- Surrounds the loading door in the tail of a drone's cargo box.
- The tail is 255 mm high, 485 mm wide below and 319 mm above; its sides lean 18°.
- Angles behind it reach 23 mm in from every edge, with 3.3 mm rivet holes 10 mm from the edge. Top: x = 0, ±110. Bottom: ±62, ±185. Sides: 42.7, 76.7, 182.7 and 216.7 mm down the slope from the top corner.
- Two hinges on one slanted side share that side's holes; their pin is 8.8 mm further in.
- The door lies flush, with a gap of 0.8 mm all round.
- A 250 x 180 mm crate passes through.
- 10 kg of loose cargo could push the door with 100 N.
- Rain; 300 needed yearly.

The hinge sets the frame's width. The rivet row is 10 mm in from the edge and the pin 8.8 mm further. With half the 0.8 mm gap taken off, the frame is 18.4 mm wide. The hinge's rivets then pass through frame and angle together and need no holes of their own.

The angles reach 23 mm in, so they stand 4.6 mm into the opening. The door closes against that ledge, which also backs the narrow frame. Between top and bottom angles 209 mm stays clear, enough for a 180 mm crate.

The frame is a single ring, laser-cut from 1 mm 7075-T6 sheet, so it has no joints at the corners. The opening's corners have 6 mm radii, and the outer ones 1 mm. Fifteen 3.3 mm holes fix it to the angles.

The model, in FreeCAD:

```python
"""Door frame."""

import math
import FreeCAD as App
import Part
from FreeCAD import Vector

SHEET_T = 1
BOX_TOP, BOX_BOTTOM, BOX_TOP_W, BOX_LEAN = 357, 102, 320, 18
RIVET_ROW = 9
RIVET_HOLE = 3.3
CORNER_MID = 129
HINGE_HOLE = (8.8, 17)
HINGE_AT = 70
DOOR_GAP = 0.8
FRAME_W = SHEET_T + RIVET_ROW + HINGE_HOLE[0] - DOOR_GAP / 2
SIDES = (1, -1)


def sin(degrees):
    return math.sin(math.radians(degrees))


def cos(degrees):
    return math.cos(math.radians(degrees))


def tan(degrees):
    return math.tan(math.radians(degrees))


def half_width(z, inset=0.0):
    """The box's half width at that height, so far inside its skin."""
    return BOX_TOP_W / 2 + (BOX_TOP - SHEET_T - z) * tan(BOX_LEAN) - inset / cos(BOX_LEAN)


CEILING_Z, DECK_Z = BOX_TOP - SHEET_T, BOX_BOTTOM + SHEET_T
OUTWARD, DOWN_SLOPE = Vector(cos(BOX_LEAN), 0, sin(BOX_LEAN)), Vector(sin(BOX_LEAN), 0, -cos(BOX_LEAN))
EAVE = Vector(half_width(CEILING_Z, SHEET_T), 0, CEILING_Z)
ANGLES = {  # rivets along the second leg
    "corner": [i * HINGE_AT + j * HINGE_HOLE[1] for i in SIDES for j in SIDES],
    "head": (-110, 0, 110),
    "sill": (-185, -62, 62, 185),
}


def rivet_holes():
    """Where the rivet holes of the corner, head and sill angles lie in the panel."""
    holes = []
    for along in ANGLES["corner"]:
        p = EAVE + DOWN_SLOPE * (CORNER_MID + along) - OUTWARD * RIVET_ROW
        holes += [(side * p.x, p.z - BOX_BOTTOM) for side in SIDES]
    holes += [(x, CEILING_Z - RIVET_ROW - BOX_BOTTOM) for x in ANGLES["head"]]
    holes += [(x, DECK_Z + RIVET_ROW - BOX_BOTTOM) for x in ANGLES["sill"]]
    return holes


def end_plate(inset=0.0, corner=1.0):
    levels = [(half_width(z, inset), z - BOX_BOTTOM) for z in (BOX_BOTTOM + inset, BOX_TOP - inset)]
    points = [Vector(x, y, 0) for x, y in levels + [(-x, y) for x, y in levels[::-1]]]
    outline = Part.Face(Part.makePolygon(points + points[:1]))
    plate = outline.extrude(Vector(0, 0, SHEET_T))
    upright = [e for e in plate.Edges if e.BoundBox.ZLength > SHEET_T / 2]
    return plate.makeFillet(corner, upright)


panel = end_plate().cut(end_plate(FRAME_W, 6))
panel = panel.cut([Part.makeCylinder(RIVET_HOLE / 2, 3 * SHEET_T, Vector(x, y, -SHEET_T)) for x, y in rivet_holes()])

result = panel.removeSplitter()
Part.show(result)
```
